We need a guard that keeps fingers and chips out of a small belt drive. It closes on the flat outer face of a motor plate.

Take the screw shaft's axis on that face as datum. The motor shaft is 79.5 mm away. The plate reaches 31 mm beyond both axes and 30.5 mm to each side of their line. It has four M4 threads, 24.75 mm beyond each axis and 24.75 mm to each side, with 6.5 mm of free thread.

Both pulleys are 46.3 mm across their flanges and reach 20.5 mm above the plate. Tensioning the belt shifts the screw's pulley by up to 1 mm either way along the line of shafts.

The drive turns at 3,000 rpm. The guard carries only knocks, and comes off with a hex key whenever the belt is checked. Yearly need: 400.

A guard with no working load can be a thin moulded box. ABS takes knocks, and one tool makes walls, screw seats and crowned face together.

- The box follows the plate's edge, 141.5 × 61 mm, and is 30 mm high with 2 mm walls. That leaves about 6 mm over the pulleys and 5 mm beside their flanges, more than the 1 mm shift.
- The four screws stand in the corners, where round pulleys leave room. Each corner is cut away above 16.5 mm, and a 7.5 mm well goes on down to a 3 mm floor. An M4 × 8 screw then puts 5 mm into the plate and stops short of the 6.5 available. A long screw through the full height isn't needed.
- The walls have 1° of draft, but 0.5° on the inside of the four corners, and the wells open outward, so the part leaves the tool without slides.
- The outer face is crowned on a 900 mm radius, and its edges are rounded.

The model, in FreeCAD:

```python
"""X belt cover."""

import math

import FreeCAD as App
import Part
from FreeCAD import Vector

CLEARANCE = {2.5: 2.9, 3: 3.4, 4: 4.5, 5: 5.5, 6: 6.6}
COUNTERBORE = {2.5: 5, 3: 6, 4: 7.5, 5: 9.5}
DRAFT = 1
ROOM_RADIUS = 0.5  # inside the moulded covers
MOTOR_CIRCLE = 70
CROWN, CROWN_EDGE = 900, 0.9  # radii of a belt cover's face and of its edges
CENTRES, END, WIDE = 79.5, 31, 61
COVER, WALL = 30, 2
NOTCH_FLOOR, NOTCH = 16.5, 4.6
LID_SCREW, LID_FLOOR = 4, 3
LID_HOLES = (MOTOR_CIRCLE / math.sqrt(8),) * 2  # in line with the motor's screws
SIDES = (-1, 1)


def rounded_rectangle(centre, length, width, radius):
    """A horizontal wire around its centre."""
    x, y, r = length / 2, width / 2, radius
    k = r * (1 - math.sqrt(0.5))  # from a corner's sides to the middle of its arc

    def at(px, py):
        return centre + Vector(px, py, 0)

    return Part.Wire([
        Part.LineSegment(at(r - x, -y), at(x - r, -y)).toShape(),
        Part.Arc(at(x - r, -y), at(x - k, k - y), at(x, r - y)).toShape(),
        Part.LineSegment(at(x, r - y), at(x, y - r)).toShape(),
        Part.Arc(at(x, y - r), at(x - k, y - k), at(x - r, y)).toShape(),
        Part.LineSegment(at(x - r, y), at(r - x, y)).toShape(),
        Part.Arc(at(r - x, y), at(k - x, y - k), at(-x, y - r)).toShape(),
        Part.LineSegment(at(-x, y - r), at(-x, r - y)).toShape(),
        Part.Arc(at(-x, r - y), at(k - x, k - y), at(r - x, -y)).toShape(),
    ])


def drafted_box(centre, length, width, radius, height, draft):
    """A rounded box on its centre that narrows upwards by the draft angle."""
    inset = height * math.tan(math.radians(draft))
    bottom = rounded_rectangle(centre, length, width, radius)
    top = rounded_rectangle(centre + Vector(0, 0, height), length - 2 * inset, width - 2 * inset, radius - inset)
    return Part.makeLoft([bottom, top], True, True)


def drive_points(along, off, z):
    """Four places: off to both sides, and along beyond each shaft. The screw's axis is the origin."""
    return [Vector(x, s * off, z) for x in (-along, CENTRES + along) for s in SIDES]


def belt_cover_form(wall=0):
    """The outside of a belt cover or, with its wall, the room in it: a crowned box with a notch in each corner."""
    middle, radius = CENTRES / 2, NOTCH + wall
    floor = 0 if wall else NOTCH_FLOOR

    # the box stands 1 mm proud of the crown, which trims it
    form = drafted_box(Vector(middle, 0, 0), CENTRES + 2 * (END - wall), WIDE - 2 * wall, 1, COVER + 1, DRAFT)
    form = form.common(Part.makeSphere(CROWN, Vector(middle, 0, COVER - wall - CROWN)))

    size = 20 + 2 * radius
    draft = -DRAFT / 2 if wall else -DRAFT
    form = form.cut([drafted_box(p, size, size, radius, COVER, draft)
                     for p in drive_points(LID_HOLES[0] + 10, LID_HOLES[1] + 10, floor)])

    # the rim of the crown, without the sphere's seam and pole at y = 0
    roof = [f for f in form.Faces if isinstance(f.Surface, Part.Sphere)]
    rim = [e for f in roof for e in f.Edges if max(abs(v.Y) for v in e.Vertexes) > 0.01]
    return form.makeFillet(ROOM_RADIUS if wall else CROWN_EDGE, rim)


outside, room = belt_cover_form(), belt_cover_form(WALL)
cover = outside.cut(room)

# screw holes, sunk from the floors of the notches
head_radius = COUNTERBORE[LID_SCREW] / 2
depth = NOTCH_FLOOR - LID_FLOOR
mouth_radius = head_radius + depth * math.tan(math.radians(DRAFT))
cover = cover.cut([Part.makeCone(head_radius, mouth_radius, depth, p)
                   for p in drive_points(*LID_HOLES, LID_FLOOR)])
cover = cover.cut([Part.makeCylinder(CLEARANCE[LID_SCREW] / 2, LID_FLOOR, p)
                   for p in drive_points(*LID_HOLES, 0)])

result = cover
Part.show(result)
```
